One shaft, 1,500 a year, swings 35° to close and open all three poles of a breaker, and is slid in from the left through levers already held in place. Measured from the breaker's middle, positive to the right, it carries 12 mm thick levers for the poles at −210, 0 and 210 mm, three more at −242, −72 and 26 mm turned back by 60°, and a pair for the damper at 87.6 and 112.4 mm turned forward by 120°; bronze sleeves turn with it in two partitions at ±46.5 mm, their 12 mm thick collars, which take the set screws, centred at ±56 mm, and ball bearings of 25 mm bore sit from 268 to 280 mm on both sides, within side walls whose outer faces are at ±288 mm. Closed, each pole lever pushes across the shaft with 1,920 N and the opening spring pulls the same way with 670 N at −242 mm; the damper ends each opening with about 2,700 N at a lever of 37 mm.

Eight levers must go on from one end, hold their angles and take blows. All their angles differ by multiples of 60°, so a spline with six teeth, 6 × 26 × 30, sets every one. Cold-drawn C45 bar comes with that profile, which saves milling 536 mm of it.

The ends are turned down and ground to 25.01 mm for the bearings. That is less than the 26 mm root, so every lever passes over them. A circlip groove outside each bearing holds the shaft endways; it ends at ±284 mm, inside the walls.

Ten holes, 4.1 mm wide and 4 mm deep, take the dog points of set screws, one for each lever and sleeve. They fix its place and its tooth. They lie at right angles to the arms, so with the breaker closed those under the pole levers are near the neutral axis.

Between sleeve and bearing the left pole and the spring bend the shaft with about 104 N·m: 104,000 / 1,726 mm³ = 60 MPa. The damper twists it with 100 N·m, or 29 MPa, and in the same blow bends it between the right sleeve and bearing with about 103 N·m, or 60 MPa. Together that is √(60² + 3 × 29²) = 78 MPa, more than the closed breaker asks. The holes under the damper's levers then lie near the outer fibre, on the pressed side; even at three times that stress round their rims, 234 MPa, cold-drawn C45 doesn't yield.

The model, in OpenSCAD:

```openscad
// Main shaft. A hole under each hub takes its set screw's dog, and so sets its place and its tooth.

$fn = 96;
eps = 0.01;

SIDES = [-1, 1];

POLE_PITCH = 210;
POLE_X = [-POLE_PITCH, 0, POLE_PITCH];
WALL_X = 284;
PARTITION_X = 44;
PARTITION_T = 5;
CHEEK_X = PARTITION_X + PARTITION_T;
BEARING_W = 12;
BEARING_SEAT = 25.01;
CIRCLIP_GROOVE = 23.9;  // DIN 471
CIRCLIP_T = 1.2;
BOSS_L = 19;
BOSS_SHOULDER = 3;
SPLINE_MINOR = 26;
SPLINE_MAJOR = 30;
SPLINE_W = 6;
SPLINE_HALF = WALL_X - BOSS_L + BOSS_SHOULDER;
SPLINE_LEAD = 2;
DOG_D = 4;
DOG_L = 3;
LEVER_T = 12;
FORK_PLAY = 0.4;
POLE_ANGLE = 223;
DRIVE_ANGLE = POLE_ANGLE - 60;
DAMPER_ANGLE = POLE_ANGLE + 120;
DAMPER_X = 100;
SPRING_LEVER_X = -242;
CAM_X = 26;
INTERLOCK_X = 72;
SHORT_HUBS = concat(
    [for (x = POLE_X) [x, POLE_ANGLE]],
    [for (s = SIDES) [DAMPER_X + s * (LEVER_T + FORK_PLAY), DAMPER_ANGLE]]
);
LONG_HUBS = [for (x = [CAM_X, -INTERLOCK_X, SPRING_LEVER_X]) [x, DRIVE_ANGLE]];
SLEEVE_X = CHEEK_X + 1 + LEVER_T / 2;

// ISO 14 straight-sided spline.
module spline_outline() {
    circle(d = SPLINE_MINOR);
    intersection() {
        circle(d = SPLINE_MAJOR);
        for (a = [0, 60, 120])
            rotate(a) square([SPLINE_MAJOR + 2, SPLINE_W], center = true);
    }
}

// A round rod along z with chamfered ends.
module rod(d, z0, z1, edge = 0.5) {
    rotate_extrude()
        polygon([
            [0, z0], [d / 2 - edge, z0], [d / 2, z0 + edge],
            [d / 2, z1 - edge], [d / 2 - edge, z1], [0, z1]
        ]);
}

module circlip_groove(z, width) {
    rotate_extrude()
        translate([CIRCLIP_GROOVE / 2, z - width / 2])
            square([13 - CIRCLIP_GROOVE / 2, width]);
}

module dog_holes() {
    hubs = concat(
        [for (hub = concat(SHORT_HUBS, LONG_HUBS)) [hub[0], hub[1] - POLE_ANGLE - 90]],
        [for (s = SIDES) [s * SLEEVE_X, -90]]
    );
    depth = DOG_L + 1;
    for (hub = hubs)
        rotate(hub[1])
            translate([SPLINE_MINOR / 2 - depth, 0, hub[0]])
                rotate([0, 90, 0])
                    cylinder(d = DOG_D + 0.1, h = depth + eps);
}

end = SPLINE_HALF + BEARING_W;

module shaft() {
    difference() {
        union() {
            intersection() {
                linear_extrude(2 * SPLINE_HALF + 2, center = true) spline_outline();
                rod(SPLINE_MAJOR + 1, -SPLINE_HALF, SPLINE_HALF, SPLINE_LEAD);
            }
            rod(BEARING_SEAT, -end - 4, end + 4, 1);
        }
        for (s = SIDES)
            circlip_groove(s * (end + (CIRCLIP_T + 0.1) / 2), CIRCLIP_T + 0.1);
        dog_holes();
    }
}

shaft();
```
